Middle housing of a model-helicopter servo, 20,000 a year. It carries motor, gears and angle sensor. In mm; heights from the servo's base, x from its middle.
- Covers meet it at 2.2 and 21, outline 40x20; 2 mm screws pass through at 35.4x15.4.
- Motor, from below: x -9.75, diameter 17, face at 20.3, nose 5x1, pinion 4.4 across up to 24, M1.6 screws at y ±5.5.
- Above it: a fixed 2 mm pin from 25. Its gear rests at 27.5; a 7.6 bore in it reaches down to 24.
- x -0.75: bush 3.6x1.6, foot at 20.7; gear 14.8 across at 22.4 to 23.7, entering sideways.
- x 10: bearing, bore 6, at 24.2 to 27.2, 300 N sideways. Sensor below: flange at 16.2, bush 4, shaft 3, screws at y ±6.5.
- Board 17 wide, top at 3.
- Lead grommet, neck 6x3.2, at the lower seam, output end.

One moulding must hold every lower seat, so that no joint adds error between the gear centres. PA6-GF30 is stiff enough for the bearing's post and light.

A 1.2 mm deck divides gears from motor. The motor's seat is recessed 0.3 mm, and the deck is raised as much above it. A 7 mm hood bridges the pinion, open on the side where the first gear meshes. On it stands a 4.9 mm boss with a pocket 0.02 mm tight for the pin, and a wall of about 1.4 mm.

The bearing sits on a 5.985 mm journal, hollow for the sensor's shaft. Five ribs and a raised plinth brace this post, which is cut back where the first gear turns.

The upper lip has 0.02 mm of play a side. Its ends are 2.7 mm tall, so they guide the upper housing before the pins enter it. Ribs down the side walls hold the board on the bottom cover. Most walls have 0.6 degrees of draft.

The part in build123d (millimetres):

```python
"""Middle case."""

from math import radians, tan
from typing import NamedTuple
from build123d import *

class Teeth(NamedTuple):
    module: float
    count: int
    shift: float
    backlash: float  # comes off each tooth

    @property
    def tip_d(self):
        return self.module * (self.count + 2 + 2 * self.shift)

    @property
    def root_d(self):
        return self.module * (self.count - 2.5 + 2 * self.shift)


def centres(pinion, wheel):
    return pinion.module * (pinion.count + wheel.count) / 2


MOTOR_PINION, WHEEL_1 = Teeth(0.3, 12, 0.4, 0.025), Teeth(0.3, 48, -0.4, 0.04)
PINION_3, OUTPUT_WHEEL = Teeth(0.5, 10, 0.4, 0.02), Teeth(0.5, 33, -0.4, 0.02)
OUTPUT_X = 10
CENTRE_X = OUTPUT_X - centres(PINION_3, OUTPUT_WHEEL)
MOTOR_X = CENTRE_X - centres(MOTOR_PINION, WHEEL_1)  # the second pin stands over the motor
BUSH_PRESS = 0.03
PIN_PRESS = 0.02
SLIP = 0.015  # the post's journal in the bearing's bore
ROOM = 0.2
LIP_PLAY, PILOT_PLAY = 0.05, 0.02  # a side: the potentiometer's bush, and the upper case, which carries the gears' upper seats
LEAD_IN, MOUTH = 0.2, 0.3  # chamfers on the post's top, and on pockets and the upper lip
LENGTH = 40
WIDTH = 20
CORNER_R = 1.3
LOWER_SEAM, UPPER_SEAM, SEAM_CHAMFER = 2.2, 21, 0.2
DRAFT = 0.6
WALL, INSIDE_R, LIP, LIP_H = 1.15, 0.4, 0.8, 0.9
GUIDE_X, GUIDE_H, GUIDE_T = 13.5, 2.7, 1  # the upper lip and its tall ends
SCREW_PITCH_X, SCREW_PITCH_Y, COLUMN_R = 35.4, 15.4, 2.05
SCREW_CLEAR = 2.2
EAR_Z = 25.1
BUSH_BOSS_D = 5.6
MIDDLE_WALL, DECK_Z, DECK_TOP_Z = 1.4, 20, 21.2
HOOD_D, HOOD_ROOM_Z, HOOD_Z = 7, 24.2, 25.2
HOOD_BOSS_D, HOOD_TOP_Z = 4.9, 27.5
POST_D, POST_BORE = 7, 3.5
PLINTH_X, PLINTH_Z = 2, 22.1
POST_RIB_W, POST_RIB_Z, POST_RIBS = 1.6, 23.9, 5
WELL_D, WELL_Z, WELL_WALL = 17.3, 11, 1
POT_SCREW_PITCH, POT_BOSS_D, POT_PILOT, POT_SEAT_Z = 13, 3.6, 1.4, 16.2
POT_WEB_W = 0.8
BOARD_RIB_X, BOARD_RIB_W, BOARD_RIB_L = 5, 0.8, 1.2
PIN_D = 2
CENTRE_PIN_Z = 20.7
SECOND_PIN_Z = 25
BUSH_D, BUSH_L = 3.6, 1.6
OUTPUT_Z = 24.2
BEARING_BORE = 6
BEARING_W = 3
MOTOR_D = 17
NOSE_D = 5
MOTOR_Z = 20.3
MOTOR_SCREW_Z = 21.5
MOTOR_THREAD = 1.6
MOTOR_SCREW_PITCH = 11
POT_BUSH_D = 4
POT_BUSH_H = 1.6
BOARD_W = 17
BOARD_T = 0.8
NECK_W = 6
NECK_H = 3.2
SQUEEZE = 0.3  # the notch is so much smaller than the neck, which then grips the lead
ON_FLOOR = (Align.CENTER, Align.CENTER, Align.MIN)
HANGING = (Align.CENTER, Align.CENTER, Align.MAX)


def lean(height, angle=DRAFT):
    return height * tan(radians(angle))


MOUTH_INSET = MIDDLE_WALL - lean(DECK_Z - LOWER_SEAM)
POST_TOP_Z = OUTPUT_Z + BEARING_W - 0.1
JOURNAL_D = BEARING_BORE - SLIP
BOARD_TOP_Z = LOWER_SEAM + BOARD_T
LEAD_Z = LOWER_SEAM + (NECK_H - SQUEEZE) / 2


def footprint(z, inset=0):
    with BuildSketch(Plane.XY.offset(z)) as sketch:
        RectangleRounded(LENGTH - 2 * inset, WIDTH - 2 * inset, CORNER_R - inset)
    return sketch.sketch


def room_outline(z, inset, column_r=COLUMN_R, corner_r=INSIDE_R):
    """The inside of the case, between the four screw columns."""
    end, side = LENGTH / 2 - inset, WIDTH / 2 - inset
    with BuildSketch(Plane.XY.offset(z)) as sketch:
        Rectangle(2 * end, 2 * side)
        with GridLocations(SCREW_PITCH_X + WIDTH, SCREW_PITCH_Y + WIDTH, 2, 2):
            RectangleRounded(2 * column_r + WIDTH, 2 * column_r + WIDTH, column_r, mode=Mode.SUBTRACT)
        fillet(sketch.vertices().filter_by(lambda v: abs(v.X) > end - 0.01 or abs(v.Y) > side - 0.01), corner_r)
    return sketch.sketch


def screw_places(z):
    return [(sx * SCREW_PITCH_X / 2, sy * SCREW_PITCH_Y / 2, z) for sx in (-1, 1) for sy in (-1, 1)]


def drafted(sketch, height, angle=DRAFT):
    """A level sketch extruded along Z; it narrows by the angle on its way."""
    base, solids = Plane.XY.offset(sketch.vertices()[0].Z), []
    for face in sketch.faces():
        solid = Solid.extrude(face.translate((0, 0, min(height, 0))), Vector(0, 0, abs(height)))
        walls = [f for f in solid.faces() if abs(f.normal_at().Z) < 0.5]
        solids.append(solid.draft(walls, base, angle if height > 0 else -angle))
    return Compound(solids)


def peg(x, z, d, height, angle=DRAFT, y=0):
    """A drafted boss or core pin, d across at z; a negative height hangs down."""
    return Solid.make_cone(d / 2, d / 2 - lean(abs(height), angle), abs(height), Plane((x, y, z), z_dir=(0, 0, height)))


def hood_room():
    """The way for the motor's nose and pinion: half round, and square toward gear 1."""
    width = NOSE_D + 0.06
    with BuildSketch(Plane.XY.offset(MOTOR_Z)) as sketch:
        with Locations((MOTOR_X, 0)):
            Circle(width / 2)
            Rectangle(width / 2 + 0.05, width, align=(Align.MIN, Align.CENTER))
    return drafted(sketch.sketch, HOOD_ROOM_Z - MOTOR_Z)


def motor_room():
    """The hollow of the middle case."""
    with BuildPart() as room:
        add(drafted(room_outline(LOWER_SEAM, MOUTH_INSET), DECK_Z - LOWER_SEAM))
        fillet(room.faces().sort_by(Axis.Z)[-1].edges(), INSIDE_R / 2)
    return room.part


def upper_lip():
    """The lip that enters the upper case. Its tall ends guide that case before the pins reach their bushes."""
    with BuildPart() as lip:
        add(drafted(room_outline(UPPER_SEAM, WALL + PILOT_PLAY, COLUMN_R + PILOT_PLAY), GUIDE_H))
        chamfer(lip.faces().sort_by(Axis.Z)[-1].edges(), MOUTH)
        add(drafted(room_outline(UPPER_SEAM, WALL + GUIDE_T, COLUMN_R + GUIDE_T, INSIDE_R / 4), GUIDE_H, -DRAFT), mode=Mode.SUBTRACT)
        with BuildSketch(Plane.XZ):
            low, high, ramp = UPPER_SEAM + LIP_H, UPPER_SEAM + GUIDE_H, GUIDE_X - lean(GUIDE_H - LIP_H, 30)
            Polygon((-ramp, low), (ramp, low), (GUIDE_X, high), (-GUIDE_X, high), align=None)
        extrude(amount=WIDTH, both=True, mode=Mode.SUBTRACT)
    return lip.part


boss_top = CENTRE_PIN_Z + BUSH_L - 0.1
with BuildPart() as case:
    # Shell, deck and the lip that enters the upper case
    add(drafted(footprint(UPPER_SEAM, lean(EAR_Z - UPPER_SEAM)), LOWER_SEAM - UPPER_SEAM))
    chamfer(case.faces().sort_by(Axis.Z)[0].edges(), SEAM_CHAMFER)
    add(motor_room(), mode=Mode.SUBTRACT)
    extrude(room_outline(UPPER_SEAM, WALL + LIP / 2, COLUMN_R + LIP / 2), amount=DECK_TOP_Z - UPPER_SEAM)
    add(upper_lip())

    # Motor seat, and the hood over its pinion with the second pin's boss; gear 1 slides in from the side, under that boss
    with BuildSketch(Plane.XY.offset(MOTOR_SCREW_Z), mode=Mode.PRIVATE) as lane:
        with Locations((CENTRE_X, 0)):
            Rectangle(WHEEL_1.tip_d + 2 * ROOM, WIDTH)
    wheel_room = drafted(lane.sketch, HOOD_TOP_Z - MOTOR_SCREW_Z, -DRAFT)
    add(peg(MOTOR_X, DECK_Z, MOTOR_D + 0.1, MOTOR_Z - DECK_Z), mode=Mode.SUBTRACT)
    add(peg(MOTOR_X, DECK_TOP_Z, MOTOR_D, MOTOR_SCREW_Z - DECK_TOP_Z, 30))
    with BuildPart():
        add(peg(MOTOR_X, MOTOR_SCREW_Z, HOOD_D, HOOD_Z - MOTOR_SCREW_Z, 1))
        add(wheel_room, mode=Mode.SUBTRACT)
    add(hood_room(), mode=Mode.SUBTRACT)
    add(peg(MOTOR_X, HOOD_ROOM_Z, HOOD_BOSS_D, HOOD_TOP_Z - HOOD_ROOM_Z))
    with Locations((MOTOR_X, 0, HOOD_TOP_Z)):
        Cylinder((PIN_D - PIN_PRESS) / 2, HOOD_TOP_Z - SECOND_PIN_Z, align=HANGING, mode=Mode.SUBTRACT)
        Cone((PIN_D - PIN_PRESS) / 2, (PIN_D + MOUTH) / 2, MOUTH, align=HANGING, mode=Mode.SUBTRACT)
    with Locations((MOTOR_X, 0, MOTOR_Z)):
        with GridLocations(0, MOTOR_SCREW_PITCH, 1, 2):
            Cylinder(MOTOR_THREAD / 2 + 0.1, MOTOR_SCREW_Z - MOTOR_Z, align=ON_FLOOR, mode=Mode.SUBTRACT)

    # Post for the lower bearing, cut back for the first wheel, on a plinth and a fan of ribs
    floor = room_outline(0, WALL + LIP / 2, COLUMN_R + LIP / 2)
    with BuildSketch(Plane.XY.offset(DECK_TOP_Z), mode=Mode.PRIVATE) as plinth:
        add(floor)
        with Locations((PLINTH_X, 0)):
            Rectangle(LENGTH, WIDTH, align=(Align.MAX, Align.CENTER), mode=Mode.SUBTRACT)
    extrude(plinth.sketch, amount=PLINTH_Z - DECK_TOP_Z)
    with BuildSketch(Plane.XY.offset(PLINTH_Z), mode=Mode.PRIVATE) as fan:
        with Locations((OUTPUT_X, 0)):
            with PolarLocations(0, POST_RIBS, -90, 180, endpoint=True):
                Rectangle(WIDTH / 2, POST_RIB_W, align=(Align.MIN, Align.CENTER))
        add(floor, mode=Mode.INTERSECT)
    with BuildPart():
        add(drafted(fan.sketch, POST_RIB_Z - PLINTH_Z))
        add(peg(OUTPUT_X, PLINTH_Z, POST_D, OUTPUT_Z - PLINTH_Z))
        add(wheel_room, mode=Mode.SUBTRACT)
    with Locations((OUTPUT_X, 0, OUTPUT_Z)):
        Cylinder(JOURNAL_D / 2, POST_TOP_Z - OUTPUT_Z - LEAD_IN, align=ON_FLOOR)
    with Locations((OUTPUT_X, 0, POST_TOP_Z)):
        Cone(JOURNAL_D / 2, JOURNAL_D / 2 - LEAD_IN, LEAD_IN, align=HANGING)

    # The post is hollow for the potentiometer's bush and shaft
    add(peg(OUTPUT_X, DECK_Z, POST_BORE, POST_TOP_Z - DECK_Z), mode=Mode.SUBTRACT)
    with Locations((OUTPUT_X, 0, DECK_Z)):
        Cylinder(POT_BUSH_D / 2 + LIP_PLAY, POT_BUSH_H, align=ON_FLOOR, mode=Mode.SUBTRACT)
        Cone(POT_BUSH_D / 2 + MOUTH, POT_BUSH_D / 2, MOUTH, align=ON_FLOOR, mode=Mode.SUBTRACT)

    # Boss for the centre pin's bush
    add(peg(CENTRE_X, DECK_TOP_Z, BUSH_BOSS_D + 0.4, boss_top - DECK_TOP_Z, 2))
    with Locations((CENTRE_X, 0, boss_top)):
        Cylinder((BUSH_D - BUSH_PRESS) / 2, boss_top - CENTRE_PIN_Z, align=HANGING, mode=Mode.SUBTRACT)
        Cone((BUSH_D - BUSH_PRESS) / 2, (BUSH_D + MOUTH) / 2, MOUTH, align=HANGING, mode=Mode.SUBTRACT)

    # Under the deck: motor well, bosses for the potentiometer and ribs that hold the board down
    with BuildSketch(Plane.XY.offset(WELL_Z), mode=Mode.PRIVATE) as well:
        with Locations((MOTOR_X, 0)):
            Circle(WELL_D / 2 + WELL_WALL)
            Circle(WELL_D / 2, mode=Mode.SUBTRACT)
        with Locations((MOTOR_X + WELL_D / 8, 0)):
            Rectangle(WELL_D, WIDTH - 2, align=(Align.MIN, Align.CENTER), mode=Mode.INTERSECT)
    add(drafted(well.sketch, DECK_Z - WELL_Z, -DRAFT))
    with BuildSketch(Plane.XY.offset(POT_SEAT_Z), mode=Mode.PRIVATE) as bosses:
        with Locations((OUTPUT_X, 0)):
            with PolarLocations(POT_SCREW_PITCH / 2, 2, 90):
                Circle(POT_BOSS_D / 2)
                Rectangle((WIDTH - POT_SCREW_PITCH) / 2 - 1, POT_WEB_W, align=(Align.MIN, Align.CENTER))
    add(drafted(bosses.sketch, DECK_Z - POT_SEAT_Z, -DRAFT))
    with Locations((OUTPUT_X, 0, POT_SEAT_Z)):
        with GridLocations(0, POT_SCREW_PITCH, 1, 2):
            Cylinder(POT_PILOT / 2, DECK_Z - POT_SEAT_Z + 0.2, align=ON_FLOOR, mode=Mode.SUBTRACT)
    with BuildSketch(Plane.XY.offset(BOARD_TOP_Z), mode=Mode.PRIVATE) as ribs:
        with Locations((BOARD_RIB_X, 0)):
            with GridLocations(0, BOARD_W + BOARD_RIB_L / 3, 1, 2):
                Rectangle(BOARD_RIB_W, BOARD_RIB_L)
    add(drafted(ribs.sketch, DECK_Z - BOARD_TOP_Z, -DRAFT))

    # Screw holes, and the notch for the grommet
    for x, y, z in screw_places(UPPER_SEAM):
        add(peg(x, z, SCREW_CLEAR, LOWER_SEAM - z, -DRAFT, y), mode=Mode.SUBTRACT)
    with BuildSketch(Plane.YZ.offset(LENGTH / 2)):
        with Locations((0, LEAD_Z)):
            Trapezoid(NECK_W - SQUEEZE / 2, NECK_H - SQUEEZE, 88)
    extrude(amount=-2 * MOUTH_INSET, mode=Mode.SUBTRACT)

result = case.part
```
